Design the removable cover over the battery bay of a hospital robot. Datum: the chassis rear plate is x = 0, rearward positive; y from the centreline, z from the ground.

- Side covers end at y = ±196, with their rear faces at x = 18 at the foot, z = 55, and leaning forward by 1 degree above it. Close the gap between them.
- A top plate overhangs to x = 46, underside at 248. A rubber bumper lies below, top at 54.
- Four standoffs, M4, end at x = 55: y = ±186, z = 75 and 228.
- Four switches and sockets have 36 mm collars that reach x = 58.5, from flanges at 52.5: y = ±150, z = 122 and 188. They must stay usable.
- Two M18 ultrasonic sensors look rearward at y = ±70, z = 212.
- The battery plug reaches x = 36.
- Flame-retardant material, since it encloses the battery; wiped daily.
- It draws straight back.
- 100 a year.

The cover is a shallow tray, open toward the chassis, vacuum formed from V0-rated ABS. A hollow tool shapes the outside, the side that has to fit: the top edge slides under the overhanging plate with 0.2 mm to spare, and the bottom edge at 55 clears the bumper by 1 mm.

At the rim it is 420 mm wide and laps each side cover by 14 mm. Its rim is upright and their faces lean forward, so it stands 1 mm off them at the foot and 4 mm near the top. The walls are 3 mm with 1 degree of draft, the corners 12 mm and the face's edge 10 mm, so the sheet can draw. The face thins most, to 2.7 mm.

That face rests on the standoffs at x = 55, well clear of the battery plug. It is routed for four M4 screws, two 18.5 mm sensor holes and four 39 mm openings, which leave 1.5 mm round the collars. The collars stand just proud of it, so the switches stay in place when the cover comes off.

The part in CadQuery (millimetres):

```python
"""Rear cover. The chassis rear plate, the brief's x = 0, lies at x = 344 here (REAR_X); y and z are the brief's."""

import math
import cadquery as cq

WALL = 3  # ABS after forming
DRAFT = 1  # degrees
LEAN = math.tan(math.radians(DRAFT))
SKIRT_Z = 55  # lower edge of the cover
HOOD_TOP = 248
TAIL_X = 362
COVER_HALF, COVER_CORNER, COVER_EDGE = 210, 12, 10  # rear cover
COVER_FACE, COVER_STANDOFF = 2.7, 55  # forming thins its face most
REAR_X = 344
SONAR_HOLE = 18.5
COVER_SONAR = (70, 212)
SWITCH_Y = 150
SWITCH_Z = (188, 122)
PANEL_UNIT_D = 36
COVER_SCREWS, COVER_HATCH = (186, (75, 228)), PANEL_UNIT_D + 3
COVER_X = REAR_X + COVER_STANDOFF + COVER_FACE
CLEAR = {3: 3.4, 4: 4.5, 5: 5.5, 6: 6.6, 8: 9}
BOTH = (-1, 1)

PANEL_UNITS = [(side * SWITCH_Y, z) for side in (1, -1) for z in SWITCH_Z]  # main switch, breaker, charging socket, brake release
COVER_SEATS = [(side * COVER_SCREWS[0], z) for z in COVER_SCREWS[1] for side in BOTH]
COVER_SONARS = [(side * COVER_SONAR[0], COVER_SONAR[1]) for side in BOTH]


def rear_cover_body(wall, face, past=0):
    rim = TAIL_X + 1 - past
    grow = past * LEAN - wall
    top = HOOD_TOP - 0.2
    outline = (
        cq.Sketch()
        .rect(2 * (COVER_HALF + grow), top - SKIRT_Z + 2 * grow)
        .vertices()
        .fillet(COVER_CORNER + grow)
    )
    return (
        cq.Workplane("YZ", origin=(rim, 0, (SKIRT_Z + top) / 2))
        .placeSketch(outline)
        .extrude(COVER_X - face - rim, taper=DRAFT)
        .faces(">X")
        .edges()
        .fillet(COVER_EDGE - face)
    )


cover = (
    rear_cover_body(0, 0)
    .cut(rear_cover_body(WALL, COVER_FACE, 5))
    .copyWorkplane(cq.Workplane("YZ", origin=(COVER_X, 0, 0)))
    .pushPoints(COVER_SEATS)
    .circle(CLEAR[4] / 2)
    .cutBlind(-WALL)
    .pushPoints(COVER_SONARS)
    .circle(SONAR_HOLE / 2)
    .cutBlind(-WALL)
    .pushPoints(PANEL_UNITS)
    .circle(COVER_HATCH / 2)
    .cutBlind(-WALL)  # the switches and the charging socket stand through these
)

result = cover
```
